Racks of up to 1,000 kg rest on this plate, the top of a driverless carrier, with their centre up to 200 mm off the middle. Some touch only near its ends, 400 mm out. It is bolted to a steel ring gear, 337 mm across, by eight M8 screws on a 285 mm circle, and located by two 8 mm dowels opposite each other on that circle, standing 6 mm proud. A 176 mm cap has to pass up through the middle. The body below is 922 x 650 mm with rounded corners, and the plate shouldn't overhang it when aligned. Customers screw mats or fixtures on top. The vehicle's mass is limited. 200 a year, indoors.

Mass decides the material: 15 mm of 6061-T6 weighs about 22 kg, and steel would weigh 63.

If a rack rests only on the ends, one end takes three quarters, 7.4 kN, 231 mm beyond the gear. That is 1,700 N m, or 70 MPa averaged over the width, and about 2.4 mm of sag.

The outline, 916 x 648 mm with bowed ends and 90 mm corners, stays just inside the body. It is laser-cut; the router then sinks the screw heads and chamfers the edges, 1 mm on top. Powder coat follows. The opening is 180 mm, for the cap.

One dowel has a round hole, the other a 10 mm slot along the line between them: it takes torque and forgives their spacing. Both are 8 mm deep, so the top stays closed. Sixteen M5 threads take mats and fixtures.

The part in build123d (millimetres):

```python
"""Top plate."""

import functools
import math
from build123d import *

CLEAR = {3: 3.4, 4: 4.5, 5: 5.5, 6: 6.6, 8: 9, 10: 11, 20: 22}  # ISO 273 medium
SPOT = {5: (9.5, 5.5), 6: (11, 6.5), 8: (15, 9), 10: (17.5, 10.5)}  # counterbores: diameter, depth
LEAD_IN, EDGE_BREAK = 0.5, 0.5
DOWEL_D = 8
SIDES = (-1, 1)  # left, right
LOW = (Align.CENTER, Align.CENTER, Align.MIN)
HIGH = (Align.CENTER, Align.CENTER, Align.MAX)


def ring(count, circle, start=0.0):
    """Points on a bolt circle."""
    turns = [math.radians(start + 360 * k / count) for k in range(count)]
    return [(circle / 2 * math.cos(a), circle / 2 * math.sin(a)) for a in turns]


def corners(x, y, about=(0, 0)):
    """Four points, x and y to each side of a middle; the left pair comes first."""
    return [(about[0] + i * x, about[1] + j * y) for j in SIDES for i in SIDES]


PLATE = (458, 324, 700, 90)
PLATE_T = 15
PLATE_CHAMFER = 1
OPENING_D = 180
PLATE_BOLTS = ring(8, 285)
PLATE_DOWEL_ANGLE, PLATE_DOWEL_DEPTH, PLATE_DOWEL_SLOT_L = 22.5, 8, 10
PLATE_DOWELS = ring(2, 285, PLATE_DOWEL_ANGLE)  # the first stands in a hole of the plate, the second in a slot
PLATE_TAPS = [p for x in (110, 310) for y in (145, 275) for p in corners(x, y)]  # M5, for a load mat or fixture


@functools.cache
def plan(shape, inset=0.0):
    """Straight sides, bowed ends and round corners."""
    half_length, half_width, bow, corner = (size - inset for size in shape)
    centre = half_length - bow
    x = centre + math.sqrt(bow ** 2 - half_width ** 2)
    with BuildSketch() as outline:
        with BuildLine():
            for s in SIDES:
                ThreePointArc((s * x, -half_width), (s * half_length, 0), (s * x, half_width))
                Line((-x, s * half_width), (x, s * half_width))
        make_face()
        fillet(outline.vertices(), corner)
    return outline.sketch


def face_at(z, up=1):
    """Places on a level face that looks up or down."""
    return lambda x, y: Location((x, y, z), (0 if up > 0 else 180, 0, 0))


def holes(points, d, z=0.0, depth=None, up=1):
    """Holes from the face at z, right through unless they have a depth."""
    with Locations(*[face_at(z, up)(*p) for p in points]):
        if depth:
            Cylinder(d / 2, depth, align=HIGH, mode=Mode.SUBTRACT)
        else:
            Hole(d / 2)


def seat(points, d, z, depth, up=1):
    """Bores with a lead-in, from the face at z."""
    holes(points, d, z, depth, up)
    with Locations(*[face_at(z, up)(*p) for p in points]):
        Cone(d / 2, d / 2 + LEAD_IN, LEAD_IN, align=HIGH, mode=Mode.SUBTRACT)


def dowel_slot():
    """Along the line between the top plate's dowels: it takes the torque, and leaves their distance free."""
    with BuildSketch() as slot:
        with Locations(PLATE_DOWELS[1]):
            SlotOverall(PLATE_DOWEL_SLOT_L, DOWEL_D, rotation=PLATE_DOWEL_ANGLE)
    return slot.sketch


with BuildPart() as plate:
    extrude(plan(PLATE), PLATE_T)
    Hole(OPENING_D / 2)
    chamfer(plate.edges().group_by(Axis.Z)[-1], PLATE_CHAMFER)
    chamfer(plate.edges().group_by(Axis.Z)[0], EDGE_BREAK)
    holes(PLATE_BOLTS, CLEAR[8])
    seat(PLATE_BOLTS, SPOT[8][0], PLATE_T, SPOT[8][1])
    seat(PLATE_TAPS, 5, PLATE_T, PLATE_T)
    holes(PLATE_DOWELS[:1], DOWEL_D, 0, PLATE_DOWEL_DEPTH, up=-1)
    with Locations((*PLATE_DOWELS[0], PLATE_DOWEL_DEPTH)):  # the drill's point
        Cone(DOWEL_D / 2, 0, 0.3 * DOWEL_D, align=LOW, mode=Mode.SUBTRACT)
    extrude(dowel_slot(), PLATE_DOWEL_DEPTH, mode=Mode.SUBTRACT)

result = plate.part
```
